Two fans on the back of an RF match network blow its warm air out; this part covers them. Datum: x from the centreline, y outward from the rear panel's outer face, z from the mounting plate's underside, in mm.
- Fans: 120 square, 38 deep, on the rear panel at x 0, z 256 and 402. Each moves about 130 m³/h.
- Rear panel: flat, with M4 threads at x ±75, z 210/320/430.
- The case's top face beside it is at z 468; the cover's edge is at y 0.
- A 12 mm test finger must not reach the fans from any side.
- It comes off with a screwdriver or key when a fan is changed.
- Room: x ±90, y up to 100, z 155 to 470.
- 400 a year, without dedicated press tools.

A five-sided box over both fans keeps fingers out and comes off as one piece. It is turret punched and bent from 2 mm 5052-H32 aluminium, as it has 210 vent holes and no press tool is allowed.

Inside, it clears the fans by 4 mm at the sides, top and bottom, and by 7 mm behind, so the depth is 38 + 7 + 2 = 47 mm. Its top is level with the cover at z 468.

Each fan faces 105 holes of 8 mm, small enough to stop the 12 mm finger. They leave 105 × 50 = 5,300 mm² open, so 130 m³/h leaves at 6.8 m/s. The webs are 2 mm.

The side walls end in flanges turned outward, where six 4.5 mm holes can be reached from behind. The top and bottom walls stop 0.5 mm short of the rear panel, so that only the side flanges seat. They also stop 0.5 mm short of the side walls, which closes the corners without welding.

The part in CadQuery (millimetres):

```python
"""Fan hood. The rear panel's outer face, the brief's y 0, lies at y = LENGTH here; x and z are the brief's."""

import cadquery as cq

X, Y, Z = cq.Vector(1, 0, 0), cq.Vector(0, 1, 0), cq.Vector(0, 0, 1)
SIDES = -1, 1  # left and right, or lower and upper
CLEAR = {3: 3.4, 4: 4.5, 5: 5.5, 6: 6.6}
LENGTH = 420
HEIGHT = 470
T = 2  # all sheet is bent to an inner radius of its thickness
RELIEF = 2.5 * T
LIP, EDGE = 20, 11  # a flange and its screw line, from the outer corner
COVER_Z = HEIGHT - 2 * T
FAN_VENT = (8, 10, 10, 11, 8.7)
HOOD_W, HOOD_DEPTH = 132, 47
HOOD_Z = (190, COVER_Z + T)  # lower and upper end
FAN_Z = (256, 402)
HOOD_REAR = [(s * (HOOD_W / 2 - T + EDGE), z) for s in SIDES for z in (210, 320, 430)]


def vent(pattern, u, v):
    """The hole centres of a staggered field about u, v; its lines run along v."""
    _, count, pitch, lines, spacing = pattern
    return [(u + (i - (lines - 1) / 2) * spacing, v + (j - (count - 1 - i % 2) / 2) * pitch)
            for i in range(lines) for j in range(count - i % 2)]


def sheet(plane, offset, u, v):
    """A flat rectangle of sheet that rises from the plane."""
    return (
        cq.Workplane(plane)
        .workplane(offset=offset)
        .moveTo(sum(u) / 2, sum(v) / 2)
        .rect(u[1] - u[0], v[1] - v[0])
        .extrude(T)
    )


def flange(body, middle, length, back, way, reach=LIP):
    """A square bend with its reliefs. Its outer corner is centred on middle; the sheet lies toward back, the flange toward way."""
    corner = cq.Workplane(cq.Plane(middle, back, back.cross(way)))
    zone = (
        corner.workplane(offset=-length / 2 - RELIEF)
        .rect(RELIEF, T, centered=False)
        .extrude(length + 2 * RELIEF)
    )
    section = (
        corner.workplane(offset=-length / 2)
        .moveTo(RELIEF, 0)
        .lineTo(RELIEF, T)
        .lineTo(2 * T, T)
        .tangentArcPoint((T, 2 * T), relative=False)
        .lineTo(T, reach)
        .lineTo(0, reach)
        .lineTo(0, 2 * T)
        .tangentArcPoint((2 * T, 0), relative=False)
        .close()
        .extrude(length)
    )
    return body.cut(zone).union(section)


x, y, (z0, z1) = HOOD_W / 2, LENGTH + HOOD_DEPTH, HOOD_Z
middle_z = (z0 + z1) / 2

hood = (
    cq.Workplane("XZ", origin=(0, y, 0))
    .moveTo(0, middle_z)
    .rect(HOOD_W, z1 - z0)
    .pushPoints([p for z in FAN_Z for p in vent(FAN_VENT, 0, z)])
    .circle(FAN_VENT[0] / 2)
    .extrude(T)
)
for s, z in zip(SIDES, HOOD_Z):
    hood = flange(hood, (0, y, z), 2 * (x - RELIEF), Z * -s, -Y, HOOD_DEPTH - 0.5)
    hood = hood.union(sheet("XY", min(z, z - s * T), (T + 0.5 - x, x - T - 0.5), (LENGTH + 0.5, y - RELIEF)))
for s in SIDES:
    height = z1 - z0 - 2 * RELIEF
    hood = flange(hood, (s * x, y, middle_z), height, X * -s, -Y, HOOD_DEPTH)
    # closes the corners
    hood = hood.union(sheet("YZ", min(s * x, s * (x - T)), (LENGTH + RELIEF, y - RELIEF), HOOD_Z))
    hood = flange(hood, (s * (x - T), LENGTH, middle_z), height, Y, X * s)

screw_holes = (
    cq.Workplane("XZ", origin=(0, LENGTH + T, 0))
    .pushPoints(HOOD_REAR)
    .circle(CLEAR[4] / 2)
    .extrude(2 * T)
)
result = hood.cut(screw_holes)
```
